When a suction pool cleaner is lifted out of the water, its dirt must not fall back through the intake. This part closes that intake and opens with the flow, 3 to 9 m3/h, letting pieces of 9 mm through. The intake is a 36 mm round hole in a flat, level deck, 2.5 thick, with 18 free below it. Taking the hole's centre as datum, two 3.2 mm holes for holding the part lie 29 toward the hose and 8 to either side. The deck's flat top ends at a radius of 31 about a point 5 toward the hose. The water is chlorinated. We need 40,000 a year, and owners should be able to replace it without tools.

One piece of silicone can be flap, hinge and fastener together, and it stands chlorine. It is pressed in a shut mould.

The disc has a radius of 21 mm and so laps the 36 mm hole by 3 mm all round. It is 1.6 mm thick. Across it, 23 mm from the hole's centre, a groove thins it to 0.9 mm; it bends there and the rest stays flat. Silicone is slightly heavier than water, so the disc sinks shut when the flow stops.

Behind the groove a 26 mm wide tail lies on the deck and carries two pegs of 3.2 mm. Their barbs are 4.4 mm across. They are to squeeze through the holes when the tips are pulled from below, and spread again under the deck. The same softness lets the barbs strip out of the mould.

A plain tip, 4 mm long and 2 mm thick at its end, would be too short to pull. It is already 3.2 mm thick 1.75 mm from its end, so it jams in the hole before it comes out under the 2.5 mm deck, and pushing only swells a soft peg. So each tip tapers to 2.5 mm and runs on as a straight tail 12 mm long. That leaves over 10 mm to grip, and once fitted it ends 16 mm below the deck, within the 18 mm that are free.

The part in CadQuery (millimetres):

```python
"""Inlet flap. Lifts with the flow, and keeps the dirt in when the cleaner is taken out.

The origin lies 5 mm from the intake's centre toward the hose, and 30 mm below the deck's top. x runs toward the hose, z up."""

import cadquery as cq

WALL = 2.5
DECK_Z = 30
INTAKE_X = -5
FLAP_R = 21
FLAP_T = 1.6
FLAP_HINGE_X = 18
FLAP_HINGE_T = 0.9
FLAP_TAIL_X = 28
FLAP_TAIL_W = 26
PEG_X, PEG_PITCH, PEG_D, PEG_BARB, PEG_TIP = 24, 16, 3.2, 0.6, 4
PULL_D, PULL_L = 2.5, 12  # each peg's straight tail, by which it is pulled through the deck from below
PEGS = ((PEG_X, -PEG_PITCH / 2, DECK_Z), (PEG_X, PEG_PITCH / 2, DECK_Z))

tail = cq.Workplane("XY", origin=(INTAKE_X, 0, DECK_Z)).box(
    FLAP_TAIL_X - INTAKE_X, FLAP_TAIL_W, FLAP_T, centered=(False, True, False)
)
flap = (
    cq.Workplane("XY", origin=(INTAKE_X, 0, DECK_Z))
    .circle(FLAP_R)
    .extrude(FLAP_T)
    .union(tail)
    .edges("|Z")
    .fillet(3)
)

groove = (
    cq.Workplane("XZ", origin=(0, 0, DECK_Z))
    .polyline([
        (FLAP_HINGE_X - 2, FLAP_T),
        (FLAP_HINGE_X - 1, FLAP_HINGE_T),
        (FLAP_HINGE_X + 1, FLAP_HINGE_T),
        (FLAP_HINGE_X + 2, FLAP_T),
    ])
    .close()
    .extrude(FLAP_R, both=True)
)
flap = flap.cut(groove)

peg = (
    cq.Workplane("XZ")
    .polyline([
        (0, 0),
        (PEG_D / 2, 0),
        (PEG_D / 2, -WALL),
        (PEG_D / 2 + PEG_BARB, -WALL),
        (PEG_D / 2 + PEG_BARB, -WALL - 0.5),
        (PULL_D / 2, -WALL - PEG_TIP),
        (PULL_D / 2, -WALL - PEG_TIP - PULL_L),
        (0, -WALL - PEG_TIP - PULL_L),
    ])
    .close()
    .revolve(360, (0, 0, 0), (0, 1, 0))
)
for place in PEGS:
    flap = flap.union(peg.translate(place))

result = flap
```
